- Closes the end of a robot joint over its drive electronics, and is taken off for service.
- Datum: the cap's seating face, z = 0, outward positive.
- It seats on a silicone gasket, 2.5 mm thick when squeezed, on a round housing 111 mm across. The housing's opening is 104 mm across, less four lugs, 8.4 mm across, for screws.
- Four M3 threads, 9 mm deep, start at z = -2.5 on a 98 mm circle, at 45° to the housing's axes. A spacer sleeve 4.5 mm across stands round each screw and stops the cap.
- Wire loops inside rise to z = 13 within 80 mm diameter.
- The joint is to reach IP54. People may touch and knock it, so no screw head may stand out.
- 300 a year.

A round lid at 300 a year suits turning from 6061 bar, with a little milling; it needs no mould or die. It is painted.

The outside follows the housing at 111 mm and is 16.5 mm high, with a shallow bevel round the top. The middle is bored to z = 14.2, just over the wire loops, which leaves a skin of 1.5 mm at the centre and about 2.2 mm at the bore's edge.

Between the screws the room is milled out to 104 mm, like the housing's opening, so the rim is 3.5 mm wide and presses the gasket evenly. Its corners have a 5.5 mm radius, which a 10 mm cutter can follow.

Counterbores of 6 mm sink the M3 heads at least 1 mm under the bevel. Below them 10 mm of metal remains, so an M3 x 20 screw passes the sleeve and still finds 7.5 mm of thread.

The model, in build123d:

```python
"""Large cap, drawn from the joint's origin: its seating face, the brief's z = 0, lies here at z = 67.5, with outward positive."""

from types import SimpleNamespace
from build123d import *

FOOT_Z = 718  # mounting face above the floor
SHOULDER_RISE, UPPER_ARM, FOREARM, FLANGE_OUT = 152, 425, 395, 100
SWING, LIFT, BEND, PITCH, ROLL, SPIN = 4.5, 59.5, -88.5, 28, 82, -10
CLEAR = {2: 2.4, 2.5: 2.9, 3: 3.4, 4: 4.5, 5: 5.5, 6: 6.6, 8: 9}
SUNK = 0.3
FLIP = Rot(180, 0, 0)


def facing(origin, z_dir, x_dir=(0, 0, 1)):
    return Location(Plane(origin, x_dir=x_dir, z_dir=z_dir))


def circle_of(d, angles, z, down=False):
    """Places on a bolt circle, looking up or down."""
    return [Rot(0, 0, a) * Pos(d / 2, 0, z) * (FLIP if down else Pos()) for a in angles]


def spaced(count, first=0):
    return [first + 360 * k / count for k in range(count)]


def around(d, angles, z):
    """Places on a round skin, looking outward."""
    return [Rot(0, 0, a) * facing((d / 2, 0, z), (1, 0, 0)) for a in angles]


def raised(places, by):
    return [p * Pos(0, 0, by) for p in places]


def joint(**sizes):
    j = SimpleNamespace(**sizes)
    j.nose = -j.reach + 1  # the housing's end, a slide ring away from the next link
    j.web_z = j.nose + j.roller_w
    j.inner_z = j.nose - 0.5  # the output bearing's inner ring stands proud of its outer one
    j.boss_z = j.inner_z + j.inner_w
    j.stub_d = j.roller_bore + 2
    j.shank_d = j.tube_d - j.tube_play  # the wire tube in its acetal bush, which closes when pressed in and warm
    j.hub_d, j.end_d, j.ring_seat = j.ball_bore - 1, j.ball_bore - 2, j.ball_bore - 3  # the shaft in the brake hub, the wave generator and the encoder ring
    j.carrier_d = j.stator_d + 2 * CARRIER_WALL
    j.front_z = j.spline_z + j.spline_w
    j.seal_top = j.front_z + j.seal_w + 0.3
    j.ball_z = j.seal_top + 1.2
    j.ball_top = j.ball_z + j.ball_w
    j.stack_z = j.ball_top + 3.5
    j.stack_top = j.stack_z + j.stack
    j.carrier_floor = j.stack_z - 0.5
    j.rear_ball_z = j.stack_top + 3
    j.seat_z = j.stack_top + j.end_turn + 2
    j.coil_roof = j.seat_z - 1.5
    j.brake_z = j.rear_ball_z + j.ball_w + 3
    j.encoder_z = j.brake_z + j.brake_h + 0.5
    j.ring_z = j.encoder_z - 1  # the shoulder under the motor encoder ring's hub
    j.shaft_top = j.encoder_z + 2
    j.encoder_top = j.encoder_z + 5
    j.board_z = j.brake_z + j.pillar
    j.board_top = j.board_z + BOARD
    j.flange_z = -j.reach - j.socket_depth
    j.recess_z = j.inner_z - j.flange_floor
    j.cap_z = j.rim_z + GASKET
    j.groove_d = j.branch_d - 2 * j.groove
    j.seam_thread = 3.5 * j.screw
    j.band_bore = round(j.groove_d * (1 - STRETCH) - 0.05, 1)
    j.sleeve_d = j.small_screw + 1.5
    j.branch = facing((j.branch_x, 0, 0), (1, 0, 0))
    j.seam_holes = around(j.groove_d - 2 * SUNK, spaced(j.seam_count, 180 / j.seam_count), -j.socket_depth / 2)
    j.mark = j.branch * around(j.branch_d, [j.mark_angle], -j.band_w - 2.5)[0]
    j.roller_holes = circle_of(j.roller_circle, spaced(j.roller_count, 180 / j.roller_count), j.web_z, down=True)
    j.output_holes = circle_of(j.output_circle, spaced(j.count), j.recess_z, down=True)
    j.cup_holes = circle_of(j.cup_circle, spaced(j.count, 180 / j.count), j.boss_z + j.boss_h)
    j.spline_holes = circle_of(j.spline_circle, spaced(j.spline_count), j.front_z + j.screw)
    j.pillar_holes = circle_of(j.pillar_circle, (68, -68, 158, -158), j.brake_z)
    j.brake_holes = circle_of(j.brake_circle, spaced(3, 60), j.brake_z)
    j.cap_holes = circle_of(j.cap_circle, spaced(4, 45), j.rim_z)
    j.board_screws = raised(j.pillar_holes[:2], j.pillar + BOARD) + raised(j.pillar_holes[2:], j.pillar + BOARD + HEAT_GAP + HEAT_PLATE)
    j.reader = Rot(0, 0, 45) * Pos(j.inner_ring_d / 2 + 2, 0, j.board_z)
    return j


BOARD, HEAT_GAP, HEAT_PLATE, LUG_FILLET, CAP_SKIN, CAP_CROWN, CARRIER_WALL = 1.6, 3, 1.5, 5.5, 2.3, 5, 1.5
GASKET = 2.5
STRETCH = 0.02
LARGE = joint(
    name="Large", d=111, branch_d=109, reach=58, branch_x=73, rim_z=65, cap_top=84, cap_bevel=(9, 4), cap_sink=6.5,
    socket_d=96, socket_depth=12, pocket_d=88, pocket_x=47, band_d=110, band_w=12, groove=1.5, seam_count=10, mark_angle=0,
    room_d=104, cap_circle=98, lug_d=8.4, screw=4, small_screw=3, count=8,
    roller_bore=20, roller_d=85, roller_w=18, inner_w=16.5, roller_circle=79, roller_count=16, roller_thread=8, web_bore=66,
    output_circle=42, output_screw=8, output_thread=12, flange_floor=6, cup_circle=30, cup_screw=6, cup_thread=11,
    spline_z=-22, spline_d=85, spline_w=10, spline_circle=75, spline_count=16, cup_bore=61.4, boss_d=40, boss_h=3, cam_tight=0.04,
    tube_d=18, tube_play=0.12, tube_bore=15, tube_end=17, shaft_bore=20, ball_bore=25, ball_d=37, ball_w=7, ball_split=28.8, seal_d=32, seal_w=4, strip=0.4,
    stator_d=85, stator_bore=54, stack=14, end_turn=5, rotor_bore=30, brake_d=74, brake_h=14, brake_circle=67,
    inner_ring_d=30, outer_ring_d=44, pillar=23, pillar_circle=93, trunk_notch=(38, 22), motor_notch=(33, 14), board_notch=36,
    bridges=(-27, 0, 10),  # middle of the three half bridges, and their pitch
    loop_room=5, loop=36, motor_plug="VH", headers={"tube": (0, -21, 0), "branch": (26, 0, 90), "motor": (0, 26, 0), "brake": (0, -32, 0)})  # x, y, turn
SMALL = joint(
    name="Small", d=78, branch_d=76, reach=48, branch_x=54, rim_z=50, cap_top=69, cap_bevel=(7, 3), cap_sink=5,
    socket_d=66, socket_depth=10, pocket_d=60, pocket_x=29.5, band_d=76, band_w=10.5, groove=1.5, seam_count=8, mark_angle=90,
    room_d=72, cap_circle=69, lug_d=7, screw=3, small_screw=2.5, count=6,
    roller_bore=11, roller_d=55, roller_w=16, inner_w=13.5, roller_circle=49, roller_count=8, roller_thread=7, web_bore=38,
    output_circle=23, output_screw=4, output_thread=8, flange_floor=6, cup_circle=17, cup_screw=4, cup_thread=7,
    spline_z=-19, spline_d=50, spline_w=6, spline_circle=44, spline_count=8, cup_bore=34.6, boss_d=23, boss_h=2.4, cam_tight=0.03,
    tube_d=9.5, tube_play=0.06, tube_bore=7.5, tube_end=9, shaft_bore=12, ball_bore=17, ball_d=26, ball_w=5, ball_split=19.9, seal_d=23, seal_w=3, strip=0.3,
    stator_d=52, stator_bore=32, stack=10, end_turn=4, rotor_bore=21, brake_d=46, brake_h=11, brake_circle=40,
    inner_ring_d=22, outer_ring_d=32, pillar=20, pillar_circle=62, trunk_notch=(24, 16), motor_notch=(19, 10), board_notch=25,
    bridges=(-17, 0, 7), loop_room=6, loop=29, motor_plug="XH", headers={"tube": (0, -14, 0), "branch": (17, -1, 90), "motor": (0, 18, 0), "brake": (0, -23, 0)})
FOOT_H = SHOULDER_RISE - LARGE.reach
SIDESTEP = LARGE.branch_x + LARGE.reach
WRIST_STEP = SMALL.branch_x + SMALL.reach
COLLAR_H, LAP = 18, 24  # the cone, and a spigot's length in its tube
ELBOW_X, ADAPTER_H = 62, 13
HOSE_D = 19
ELBOW_CLAMP_TURN = -30  # the forearm's first saddle stands aside, so that the loop stays open as the elbow folds
UPPER = SimpleNamespace(d=86, bore=77, seat=78, screw=4, start=LARGE.branch_x + COLLAR_H, length=UPPER_ARM - 2 * (LARGE.branch_x + COLLAR_H))
FORE = SimpleNamespace(d=76, bore=69, seat=70, screw=3, start=ELBOW_X, length=FOREARM - SMALL.branch_x - ADAPTER_H - ELBOW_X)
for tube in (UPPER, FORE):  # the tubes' screws lie under the hose clamps
    tube.ends = (LAP / 2, tube.length - LAP / 2)
    tube.holes = [p for z in tube.ends for p in around(tube.d - 2 * SUNK, spaced(8, 22.5), z)]
    tube.hose = tube.d / 2 + 18
    tube.lugs = [facing((s * (tube.d / 2 + 8), -5, 0), (0, -1, 0)) for s in (-1, 1)]
    tube.keeper = facing((0, tube.hose + HOSE_D / 2, 0), (0, 1, 0), (1, 0, 0))
FLANGE_H = FLANGE_OUT - SMALL.reach


def half_section(*points):
    """Half the section of a round piece, from corners (diameter, z) or (diameter, z, chamfer)."""
    flat, outline = [Vector(p[0] / 2, p[1]) for p in points], []
    for k, (p, at) in enumerate(zip(points, flat)):
        outline += [at + (to - at).normalized() * p[2] for to in (flat[k - 1], flat[(k + 1) % len(flat)])] if len(p) > 2 else [at]
    with BuildSketch(Plane.XZ) as sketch:
        with BuildLine():
            Polyline(*outline, close=True)
        make_face()
    return sketch.sketch


def room_outline(j, inset=0.0):
    """The room under the cap, between the four lugs of its screws."""
    with BuildSketch() as room:
        Circle(j.room_d / 2 - inset)
        with PolarLocations(j.cap_circle / 2, 4, 45):
            Circle(j.lug_d / 2 + inset, mode=Mode.SUBTRACT)
        fillet([v for v in room.vertices() if abs(v.Y) > 1], LUG_FILLET - inset)
    return room.sketch


def cap_blank(j):
    run, drop = j.cap_bevel
    inner = j.cap_circle - j.lug_d - 2
    with BuildPart() as part:
        revolve(half_section((0, j.cap_top - 0.8), (j.d - 2 * run, j.cap_top), (j.d, j.cap_top - drop), (j.d, j.cap_z, 0.3), (inner, j.cap_z),
                             (inner, j.cap_top - CAP_SKIN), (0, j.cap_top - CAP_SKIN)), Axis.Z)
    return part.part


ELBOW_MOUTH = Pos(0, 0, LARGE.branch_x)
FOOT = Pos(0, 0, FOOT_Z)
SHOULDER = FOOT * Pos(0, 0, SHOULDER_RISE) * Rot(0, 0, SWING)
UPPER_LINK = SHOULDER * Rot(90, 0, 0) * Rot(0, 0, LIFT) * Pos(0, 0, SIDESTEP)
FORE_LINK = UPPER_LINK * Pos(UPPER_ARM, 0, -SIDESTEP) * Rot(0, 0, BEND)
WRIST_1 = FORE_LINK * Pos(FOREARM, 0, WRIST_STEP) * Rot(0, 0, PITCH)
WRIST_2 = WRIST_1 * Pos(WRIST_STEP, 0, 0) * Rot(ROLL - 180, 0, 0)
HEAD = WRIST_2 * Pos(0, 0, -FLANGE_OUT) * Rot(0, 0, SPIN)
ABOUT = Rot(0, 0, 180)
SIZES = [LARGE] * 3 + [SMALL] * 3
HOUSINGS = [SHOULDER * Rot(0, 0, -90), UPPER_LINK, UPPER_LINK * Pos(UPPER_ARM, 0, 0) * ABOUT,
            FORE_LINK * Pos(FOREARM, 0, 0) * Rot(0, 180, 0), WRIST_1 * Rot(0, -90, 0) * ABOUT, WRIST_2 * ABOUT]
BRANCHES = [h * j.branch for h, j in zip(HOUSINGS, SIZES)]
MOUTHS = [FOOT * Pos(0, 0, FOOT_H), BRANCHES[0], FORE_LINK * ELBOW_MOUTH, BRANCHES[4], BRANCHES[5], HEAD * Pos(0, 0, FLANGE_H)]
OUTPUTS = [m * Pos(0, 0, j.reach) for m, j in zip(MOUTHS, SIZES)]
LARGE.at, LARGE.out, LARGE.mouths, LARGE.seams = HOUSINGS[:3], OUTPUTS[:3], MOUTHS[:3], [*MOUTHS[:2], *BRANCHES[1:3], MOUTHS[2]]
SMALL.at, SMALL.out, SMALL.mouths, SMALL.seams = HOUSINGS[3:], OUTPUTS[3:], MOUTHS[3:], [BRANCHES[3], *MOUTHS[3:]]
for tube, link in ((UPPER, UPPER_LINK), (FORE, FORE_LINK)):
    tube.at = link * facing((tube.start, 0, 0), (1, 0, 0), (0, 0, -1))
    tube.clamps = [tube.at * Pos(0, 0, z) for z in tube.ends]
FORE.clamps[0] *= Rot(0, 0, ELBOW_CLAMP_TURN)
j = LARGE

with BuildPart() as part:
    add(cap_blank(j))
    extrude(Pos(0, 0, j.cap_z) * room_outline(j), j.cap_top - CAP_CROWN - j.cap_z, mode=Mode.SUBTRACT)
    with Locations(*raised(j.cap_holes, j.cap_top - j.rim_z)):
        CounterBoreHole(CLEAR[j.small_screw] / 2, j.small_screw, j.cap_sink)

result = part.part
```
